Top of a palletizing station's welded floor base. It carries a robot pedestal and a cabinet. Origin: the robot's axis; y points toward the conveyor.

- Upright 6 mm steel webs are welded underneath. Their outer faces lie at x = ±395 from y = −945 to 570, and round a cross beam 1,200 mm wide from y = 570 to 745. Inside, cross webs are centred on y = −405, −179, 135 and 361, and under the pedestal two lengthwise webs, centred on x = ±97, join the middle two.
- Pedestal: sole 290 mm square and 15 mm thick; eight M10 × 25 screws from above, at the corners and mid-sides of a 250 mm square.
- Cabinet rails: M8 screws from above at x = ±160.5, y = −790, −270 and 250.
- Earth screw: M6 at (−90, 200).
- The underside cannot be reached once the base stands.
- Load: 1,140 N·m tipping at the pedestal. Weight low down is welcome.
- Dry hall; 200 a year.

Nothing can be held from below after the base is set down, so every screw needs its thread in the deck itself. That settles the thickness: 10 mm of S235 gives the M10 screws one diameter of thread. Tipping toward a corner pulls that screw hardest, with 1,140 × 0.177 / (6 × 0.125²) = 2.2 kN, which such a thread holds easily.

The outline is one T-shaped plate, 1,690 mm long, flush with the webs' outer faces. One piece avoids a welded joint where the stem meets the cross beam. It weighs about 110 kg, all of it near the floor.

It is laser cut, its edges are brushed, and the holes are tapped before welding. The three M10 holes at y = 125 end only 2 mm from the face of the cross web at y = 135, and a fillet weld with 4 mm legs on that side would run 2 mm into their threads. So for 25 mm to either side of each hole's centre, that web is welded on its far side only, and elsewhere on both. Over those 50 mm the far weld, 2.8 mm thick at its throat, bears a screw's 2.2 kN at 2,200 / (50 × 2.8) = 16 MPa, which is little. A tap is run through the three holes after welding, to clear scale and spatter. Powder coat follows, with threads and earth point masked. Six plain 18 mm holes, three at each end, lie in the cross beam.

The model, in build123d:

```python
"""Deck."""

import math
from functools import cache
from build123d import *

DECK_Z = 120
DECK_T = 10
BASE_W, BASE_FRONT = 790, -945
BEAM_W, BEAM_FRONT, BEAM_REAR = 1200, 570, 745
BEAM_HOLES, BEAM_HOLE_D = [(563, 621), (505, 621), (505, 680)], 18
SOLE_PITCH = 125
DECK_EARTH = (-90, 200)
SKIN = 1.5
CAB_W = 390
SIDE = CAB_W / 2
RAIL_W = 46
RAIL_T = 3
RAIL_Y = -270
RAIL_PITCH = 520
RAIL_HOLE_X = -10
RAIL_X = SIDE - SKIN - RAIL_W / 2
DOWN = (Align.CENTER, Align.CENTER, Align.MAX)


def polar(r, angle):
    return r * math.cos(math.radians(angle)), r * math.sin(math.radians(angle))


def circle_of(r, count, start=0):
    return [polar(r, start + 360 * k / count) for k in range(count)]


def corners(x, y):
    return [(x, y), (-x, y), (-x, -y), (x, -y)]


def on_level(points, z, flip=False):
    """Places at height z whose own -z points down, or up if flipped."""
    return [Pos(x, y, z) * Rot(180 if flip else 0, 0, 0) for x, y in points]


def drilled(places, d, depth):
    with Locations(*places):
        Cylinder(d / 2, depth, align=DOWN, mode=Mode.SUBTRACT)


def plate(outline, thickness, holes=()):
    """A flat piece on z = 0; holes are (points, diameter)."""
    with BuildPart() as piece:
        extrude(outline, thickness, dir=(0, 0, 1))
        for points, d in holes:
            drilled(on_level(points, thickness), d, thickness)
    return piece.part


def polygon(points):
    return Face(Wire.make_polygon([(x, y, 0) for x, y in points]))


# The three at y = 125 end 2 mm from a cross web: within 25 mm of their centres it is welded on its far side only.
SOLE_POINTS = corners(SOLE_PITCH, SOLE_PITCH) + circle_of(SOLE_PITCH, 4)
RAIL_POINTS = [(RAIL_HOLE_X, k * RAIL_PITCH) for k in (-1, 0, 1)]
RAILS = [Pos(0, RAIL_Y, DECK_Z) * Rot(0, 0, turn) * Pos(RAIL_X, 0) for turn in (0, 180)]
RAIL_SCREWS = [rail * Pos(x, y, RAIL_T) for rail in RAILS for x, y in RAIL_POINTS]


@cache
def make_deck():
    half = [(BASE_W / 2, BASE_FRONT), (BASE_W / 2, BEAM_FRONT), (BEAM_W / 2, BEAM_FRONT), (BEAM_W / 2, BEAM_REAR)]
    return plate(polygon(half + [(-x, y) for x, y in half[::-1]]), DECK_T,
                 [([(side * x, y) for x, y in BEAM_HOLES for side in (1, -1)], BEAM_HOLE_D), (SOLE_POINTS, 10), ([DECK_EARTH], 6), ([(p.position.X, p.position.Y) for p in RAIL_SCREWS], 8)])


result = make_deck()
```
